Closes the right wheel's gear train in a toy robot against fluff. 20,000 yearly. Datum: floor below the axle, mid-robot; X forward, Y up, Z outward; mm.

- Wheel shaft, 3, at (0, 20): gear 18.7 across to Z 27.7, its 5.6 hub to 29.1, 4.0 collar to 29.9. Wheel hub from 33.15; tyre, 40.7 across, from 31.5. The lid bears the shaft at Z 18.7.
- Pins, 1.5, at (11.4, 21.6), (21.1, 27.7), (15.4, 37.7), ending at Z 29.0; gears 18.7 across, ending at 27.8, 24.9, 24.5; the last one's vanes, 5.3 to 6.3 out, reach 27.3. Motor shaft (4, 36.1), to 20.2; motor screw heads, 4 across, at (1.9, 43.8) and (6.1, 28.3), to 17.8.
- Lid face Z 16.2: seats 4.44 wide, 1 deep, at (27.5, 39.8) and (−10, 29); screw (23, 15.3).
- Light barrier, 6.4 × 4.2, enters at (21.2, 38.7), turned 10°; board at Z 30.3.
- Supports, as X/Z/top: screws −16.5/25.5/12 and 24.8/35.5/19; 1.9 peg −16.5/19.5; rib X 14.5, top 9.2.
- Wheel load: 25 N at Z 36.

The case is a cup drawn along Z, injection moulded in ABS, with side cores for the foot holes. Its outline runs 11.5 mm round all five axes; with walls of 1.4 the gears keep about 0.6 to 0.8 mm of air, and the upper motor screw's head barely 0.1.

The wheel load sets the nose. Levered about the lid's bearing, 25 N becomes 34 N in the outer bore, which is 3.1 wide and 2.95 long: 4 MPa. The nose stops at Z 33, just short of the wheel's hub.

The pins' ends stand in blind holes of 1.6, with floors at 29.3. That leaves 0.3 mm, so a pin can't hold the case off its lid. Bosses end 0.15 above the second and first gears, and 0.3 above the motor shaft, to keep those pieces in place.

Two screw bosses run on as 4.4 spigots into the lid's seats. A window in the roof lets in the light barrier. Outside, two screwed feet, a peg hole and a keel rest on the supports; gussets brace the front foot, which reaches furthest out.

The model, in CadQuery:

```python
"""Right gear case."""

import math
import cadquery as cq

DRAFT, PIN_DRAFT, GUSSET_T = 1, 0.6, 1.3
BOSS = 4.4
PILOT = 1.8
CLEAR = 2.4
LEAD_IN = 0.3
SMALL_LEAD_IN = 0.2
SHORT_SCREW = 7
WHEEL_D = 40
MODULE = 0.5
PINION_TEETH = 10
WHEEL_TEETH = 36
CENTRES = MODULE * (PINION_TEETH + WHEEL_TEETH) / 2
STAGE_ANGLES = (8, 32, 120, 188)
AXES = [(0, WHEEL_D / 2)]  # wheel shaft, third, second and first gear, motor
for stage_angle in STAGE_ANGLES:
    AXES.append((AXES[-1][0] + CENTRES * math.cos(math.radians(stage_angle)), AXES[-1][1] + CENTRES * math.sin(math.radians(stage_angle))))
GEAR_STEP = 2.9
GEAR_L = 5.4
END_PLAY = 0.15
LID_Z, JOINT_Z, CASE_ROOF, CASE_TOP, CASE_R, CASE_WALL = 14.2, 16.2, 28, 29.5, 11.5, 1.4
PLANES = [JOINT_Z + 0.4 + GEAR_STEP * k for k in (3, 2, 1, 0)]  # inner face of each wheel, in the order of AXES
RUN = 0.1
PIN_D = 1.5
PIN_L = 13.8
PIN_Z = 15.2
PIN_BOSS = 3.6
PIN_END_PLAY = 0.3  # in the case's blind holes, over the longest needle roller to DIN 5402-3
PIN_SEAT = PIN_D + RUN  # those holes steady the pins' ends under load; the spigots locate the lid
SHAFT_D = 3
SHAFT_COLLAR = (4, 0.8)
SHAFT_BORE = SHAFT_D + RUN
GEAR_HUB_D = 5.6
GEAR_HUB_TOP = 29.1
NOSE_D = (8.8, 6.2)
NOSE_TOP = 33
SHAFT_BOSS = GEAR_HUB_TOP + SHAFT_COLLAR[1] + END_PLAY
DISC_SEAT = 3.9
DISC_TOP = 24.5
VANE_R = 5.85
SENSOR = (6.4, 4.2, 5.4)
SENSOR_ANGLE = 10
SENSOR_SCREW_R = 12.3
SENSOR_Z = 30.3
MOTOR_SHAFT = 2
MOTOR_SHAFT_L = 6
SENSOR_SCREW = (AXES[3][0] + SENSOR_SCREW_R * math.cos(math.radians(SENSOR_ANGLE)), AXES[3][1] + SENSOR_SCREW_R * math.sin(math.radians(SENSOR_ANGLE)))
LID_SCREWS = [(-10, 29), SENSOR_SCREW, (23, 15.3)]
SPIGOT_L = 1
FEET, FOOT_T, FOOT_PEG = [(-16.5, 12, 25.5), (24.8, 19, 35.5)], 2, (-16.5, 12, 19.5, 2)  # X, underside and Z of each foot's screw, and of the peg with its diameter
FOOT_W, FOOT_GUSSET, KEEL = 7.6, 7, (14.5, 9.2)  # X and underside of the keel, by which the case rests on the base


def post(at, d, tip, root, draft=PIN_DRAFT):
    """A boss or core pin along z: d across at its tip, and wider by the draft toward its root."""
    start, way = cq.Vector(at[0], at[1], tip), cq.Vector(0, 0, math.copysign(1, root - tip))
    length = abs(root - tip)
    if not draft:
        return cq.Solid.makeCylinder(d / 2, length, start, way)
    return cq.Solid.makeCone(d / 2, d / 2 + length * math.tan(math.radians(draft)), length, start, way)


def bore(at, d, mouth, end, lead_in=LEAD_IN, draft=0):
    """A hole along z, with a lead-in at its mouth."""
    way, taper = math.copysign(1, end - mouth), abs(end - mouth) * math.tan(math.radians(draft))
    return (
        cq.Workplane("XZ", origin=(at[0], at[1], 0))
        .polyline([(0, mouth), (d / 2 + lead_in, mouth), (d / 2, mouth + way * lead_in), (d / 2 - taper, end), (0, end)])
        .close()
        .revolve(360, (0, 0, 0), (0, 1, 0))
    )


def pilot(at, mouth, end):
    return bore(at, PILOT, mouth, end, draft=PIN_DRAFT)


def block(at, size, root, tip, angle=0, radius=0, draft=DRAFT):
    """A rib or pad along z: of that size at its root, and narrower by the draft toward its tip."""
    outline = cq.Sketch().rect(*size, angle)
    if radius:
        outline = outline.vertices().fillet(radius).reset()
    return cq.Workplane("XY", origin=(at[0], at[1], root)).placeSketch(outline).extrude(tip - root, taper=draft)


def toward(at, distance, angle):
    return (at[0] + distance * math.cos(math.radians(angle)), at[1] + distance * math.sin(math.radians(angle)))


def gusset(at, angle, corners, thickness=GUSSET_T):
    """A rib that stands upright through at, and thins upward by its draft. corners: distance toward angle, and z."""
    reach, heights = max(abs(distance) for distance, _ in corners), [z for _, z in corners]
    plane = cq.Plane(origin=(at[0], at[1], 0), xDir=(*toward((0, 0), 1, angle), 0), normal=(*toward((0, 0), 1, angle - 90), 0))
    return (
        cq.Workplane(plane)
        .polyline(corners)
        .close()
        .extrude(thickness, both=True)
        .intersect(block(at, (3 * reach, thickness), min(heights), max(heights), angle, draft=PIN_DRAFT))
    )


def case_outline(radius):
    """The outline at that distance from the five axes."""
    return cq.Workplane("XY", origin=(0, 0, JOINT_Z)).polyline(AXES).close().offset2D(radius)


def foot_holes(reach=1):
    return [
        cq.Solid.makeCylinder(d / 2, reach + FOOT_T + 0.2, cq.Vector(x, y - reach, z), cq.Vector(0, 1, 0))
        for x, y, z, d in [*((*foot, CLEAR) for foot in FEET), (*FOOT_PEG[:3], FOOT_PEG[3] + 0.2)]
    ]


(rear_x, rear_y, _), (front_x, front_y, front_z) = FEET
sensor, foot_end = toward(AXES[3], VANE_R, SENSOR_ANGLE), front_z + 2.8
brace = [(-1, CASE_ROOF), (FOOT_GUSSET, CASE_ROOF), (0.5, foot_end), (-1, foot_end)]

case = (
    case_outline(CASE_R)
    .extrude(CASE_TOP - JOINT_Z, taper=DRAFT)
    .faces(">Z")
    .edges()
    .fillet(1.2)
    .union(block((rear_x + 3.2, rear_y + FOOT_T / 2), (13, FOOT_T + 0.16), JOINT_Z, CASE_TOP - 1, draft=0.5))
    .union(block((KEEL[0], KEEL[1] + 1), (CASE_WALL, 2), JOINT_Z, CASE_ROOF, draft=0.5))
    .union(block((front_x, front_y + FOOT_T / 2), (FOOT_W, FOOT_T + 0.12), CASE_ROOF, foot_end, draft=0.5))
)
for side in (1, -1):
    case = case.union(gusset((front_x + side * (FOOT_W - GUSSET_T - 0.3) / 2, front_y + FOOT_T), 90, brace))
case = case.union(post(AXES[0], NOSE_D[0], SHAFT_BOSS + CASE_WALL, CASE_ROOF, DRAFT))
case = case.union(post(AXES[0], NOSE_D[1], NOSE_TOP, CASE_TOP, DRAFT))
for axis in AXES[1:4]:
    case = case.union(post(axis, PIN_BOSS + 0.6, SENSOR_Z, CASE_ROOF, 10))
case = case.union(block(sensor, (SENSOR[0] + 2.6, SENSOR[1] + 2.6), CASE_ROOF, SENSOR_Z, SENSOR_ANGLE, radius=1))
for place in LID_SCREWS:
    case = case.union(post(place, BOSS + 0.3, SENSOR_Z if place == SENSOR_SCREW else CASE_ROOF + 0.2, JOINT_Z))

case = case.cut(case_outline(CASE_R - CASE_WALL).extrude(CASE_ROOF - JOINT_Z, taper=DRAFT))
for place in LID_SCREWS:
    case = case.union(post(place, BOSS, JOINT_Z, CASE_ROOF + 0.1, 0.5))
for place in LID_SCREWS[:2]:
    case = case.union(post(place, BOSS, JOINT_Z - SPIGOT_L, JOINT_Z, 0))
case = case.union(post(AXES[2], PIN_BOSS, PLANES[2] + GEAR_L + END_PLAY, CASE_TOP))
case = case.union(post(AXES[3], DISC_SEAT + 0.7, DISC_TOP + END_PLAY, CASE_TOP))  # keeps the disc on its gear
case = case.union(post(AXES[4], MOTOR_SHAFT, LID_Z + MOTOR_SHAFT_L + 0.3, CASE_TOP))  # keeps the pinion on its shaft

pocket_l, pocket_w, pocket_h = SENSOR[0] + 0.2, SENSOR[1] + 0.2, SENSOR_Z - CASE_ROOF
flare = 2 * pocket_h * math.tan(math.radians(3))
case = case.cut(
    cq.Workplane("XY", origin=(*sensor, CASE_ROOF))
    .transformed(rotate=(0, 0, SENSOR_ANGLE))
    .rect(pocket_l, pocket_w)
    .workplane(offset=pocket_h)
    .rect(pocket_l + flare, pocket_w + flare)
    .loft()
)
mouths, ends = (JOINT_Z - SPIGOT_L, JOINT_Z - SPIGOT_L, JOINT_Z), (CASE_ROOF - 1, LID_Z + SHORT_SCREW + 1, CASE_ROOF - 1)
for place, mouth, end in zip(LID_SCREWS, mouths, ends):
    case = case.cut(pilot(place, mouth, end))
case = case.cut(pilot(SENSOR_SCREW, SENSOR_Z, SENSOR_Z - SHORT_SCREW))
tops = (CASE_ROOF, PLANES[2] + GEAR_L + END_PLAY, DISC_TOP + END_PLAY)
for axis, top in zip(AXES[1:4], tops):
    case = case.cut(bore(axis, PIN_SEAT, top, PIN_Z + PIN_L + PIN_END_PLAY))
case = case.cut(post(AXES[0], GEAR_HUB_D + 0.5, SHAFT_BOSS, CASE_ROOF - 1, DRAFT))
case = case.cut(bore(AXES[0], SHAFT_BORE, SHAFT_BOSS, NOSE_TOP, SMALL_LEAD_IN))
for hole in foot_holes():
    case = case.cut(hole)

result = case
```
